All electricity, air and nitrogen enter a chemical cabinet through the rear of its dry column, which is purged with nitrogen. This wall closes that rear. Positions are x from the cabinet's middle and z from the floor.

- It stands between polypropylene walls at x 450 and 675, from z 85 to the roof at z 980. The walls have blind pockets, 45 x 10.2 mm and 5.5 mm deep, at z 420 and 820.
- Main switch (600; 870) and three signal sockets (600; 480, 530, 580): 22 mm barrels, threaded to 18 mm behind the face, with 6 mm rings.
- Mains inlet (600; 760): body 32 x 24 mm with 4 mm corners, two M3 screws 42 mm apart, level.
- Air union M20 x 1.5 (636.5; 275) and nitrogen union M12 x 1.5 (466; 275), each with a hexagon outside and a nut inside.
- Plugs are pushed and pulled by hand.
- Surroundings: laboratory air with traces of acid.
- Make 25 a year.

One flat sheet can take every connection, so this is a routed panel of 10 mm polypropylene, welded to the walls and roof. Two 5 mm tenons on each edge hold it in place for welding.

The thickness suits the bought parts. A 22 mm barrel has 18 mm of thread, and panel and ring together take 16 mm, so the four 22.3 mm holes need no recess behind them.

The holes for the two unions are tapped right through. At a pitch of 1.5 mm, 10 mm of wall gives more than six turns. The thread keeps the union from shifting when a tube is tightened, and leaves little gap for the purge gas to escape. The nut inside then clamps it.

The mains inlet has a cut-out of 32.6 x 24.6 mm, 0.3 mm larger all round than its body. The corners have a 4 mm radius, like the body's, which the router's cutter leaves anyway. Its two screws go into tapped M3 holes.

The model, in build123d:

```python
"""Column back, lying flat: x runs from the cabinet's middle, y is the height from the floor, and the outer face lies on z = 0."""

from build123d import *

WIDTH = 1370
TOP_Z = 990
SKIRT_Z = 85
WALL = 10
DIVIDER_X = 440
SIDE_X = WIDTH / 2 - WALL
CEILING = TOP_Z - WALL
COLUMN_X = DIVIDER_X + WALL
COLUMN_MID = (SIDE_X + COLUMN_X) / 2
SIDES = (-1, 1)
TENON = 30
TENON_L = 5
COLUMN_TENONS = (420, 820)
BUTTON_HOLE = 22.3
AIR_PORT_X = 74
AIR_IN = (COLUMN_MID + AIR_PORT_X, 275)
NITROGEN_IN = (466, 275)
AIR_GLAND = 20
NITROGEN_GLAND = 12
MAINS_IN, ISOLATOR, SIGNAL_SOCKETS = (600, 760), (600, 870), ((600, 480), (600, 530), (600, 580))
INLET = (32, 24)
INLET_HOLES = 42
CUT = Mode.SUBTRACT
CUTTER_R = 4


def span(x0, x1, y0, y1, radius=0, mode=Mode.ADD):
    """A rectangle by its edges, in the open sketch."""
    with Locations(((x0 + x1) / 2, (y0 + y1) / 2)):
        if radius:
            RectangleRounded(x1 - x0, y1 - y0, radius, mode=mode)
        else:
            Rectangle(x1 - x0, y1 - y0, mode=mode)


def holes(d, points):
    """Round holes in the open sketch."""
    with Locations(*points):
        Circle(d / 2, mode=CUT)


def row(pitch, count, y=0):
    return [((k - (count - 1) / 2) * pitch, y) for k in range(count)]


def grown(opening, by):
    return (opening[0] - by, opening[1] + by, opening[2] - by, opening[3] + by)


def centred(size, x=0, y=0):
    return (x - size[0] / 2, x + size[0] / 2, y - size[1] / 2, y + size[1] / 2)


def tenons(angle, points):
    """They stand out from an edge of the open sketch toward that angle; their roots keep the cutter's radius."""
    with BuildSketch() as tenon:
        span(0, TENON_L, -TENON / 2, TENON / 2)
        span(0, CUTTER_R, -TENON / 2 - CUTTER_R, TENON / 2 + CUTTER_R)
        holes(2 * CUTTER_R, [(CUTTER_R, s * (TENON / 2 + CUTTER_R)) for s in SIDES])
    with Locations(*points):
        add(tenon.sketch, rotation=angle)


def end_tenons(x0, x1, places):
    tenons(180, [(x0, y) for y in places])
    tenons(0, [(x1, y) for y in places])


INLET_SCREWS = [(MAINS_IN[0] + x, z) for x, z in row(INLET_HOLES, 2, MAINS_IN[1])]

with BuildPart() as panel:
    with BuildSketch():
        span(COLUMN_X, SIDE_X, SKIRT_Z, CEILING)
        end_tenons(COLUMN_X, SIDE_X, COLUMN_TENONS)
        holes(BUTTON_HOLE, [ISOLATOR, *SIGNAL_SOCKETS])
        span(*grown(centred(INLET, *MAINS_IN), 0.3), CUTTER_R, CUT)  # IEC 60320 C20
        holes(3, INLET_SCREWS)  # tapped
        holes(AIR_GLAND, [AIR_IN])  # tapped
        holes(NITROGEN_GLAND, [NITROGEN_IN])  # tapped
    extrude(amount=WALL)

result = panel.part
```
